Two belt drives in a robot arm each need a plate that holds a small servo motor and lets the fitter tension the belt. The motor has a 60 mm square flange, a 50 mm pilot 3 mm high, and four 5.5 mm holes on a 70 mm circle, and its screws enter from the motor's side. The arm offers four M5 threads round the motor's axis, at ±41 mm across the belt's direction and ±15 mm along it. One of the two places is a pocket 103 mm wide across the belt. The motor must shift 2.5 mm either way along the belt. Its peak torque of 3.8 Nm pulls the belt with about 190 N. Eight hundred plates are needed a year.

Both drives have the same motor face and the same threads in the arm, so one plate serves both. It is a flat rectangle, 62 by 100 mm, laser cut from 6 mm mild steel and zinc-plated. That leaves 1.5 mm a side in the narrower pocket.

The motor's screws come from behind, so the plate carries their threads. Six millimetres gives M5 more than one diameter in steel, and takes the 3 mm pilot with room to spare. The centre hole is 50.2 mm. It needs no closer fit, since the belt's tension sets the motor's place and not the bore.

The four fixing holes are slots 5.5 mm wide with 5 mm between their end centres. They run along the belt and give the 2.5 mm either way. The fixing screws lie outside the motor's flange, so they can be loosened with the motor in place. The corners are cut off by 4 mm.

The part in OpenSCAD (millimetres):

```openscad
// Motor plate.

$fn = 96;

CLEAR = 5.5;  // for M5
PLATE_THICK = 6;

// AC servo motor, 60 frame 200 W
PILOT = 50;
PCD = 70;
BOLT = 5;

MOTOR_PLATE = [62, 100];
CORNER = 4;  // chamfer
PLATE_SCREWS = [30, 82];
SLOT = 5;  // between the centres of its ends

module slot(length, d) {
    hull()
        for (x = [-length / 2, length / 2])
            translate([x, 0]) circle(d = d);
}

module blank() {
    hull() {
        square([MOTOR_PLATE.x - 2 * CORNER, MOTOR_PLATE.y], center = true);
        square([MOTOR_PLATE.x, MOTOR_PLATE.y - 2 * CORNER], center = true);
    }
}

module motor_plate_flat() {
    difference() {
        blank();
        circle(r = PILOT / 2 + 0.1);
        for (x = [-1, 1], y = [-1, 1])
            translate([x * PLATE_SCREWS.x / 2, y * PLATE_SCREWS.y / 2])
                slot(SLOT, CLEAR);
        // motor taps
        for (k = [0:3])
            rotate(45 + 90 * k) translate([PCD / 2, 0]) circle(d = BOLT);
    }
}

linear_extrude(PLATE_THICK) motor_plate_flat();
```
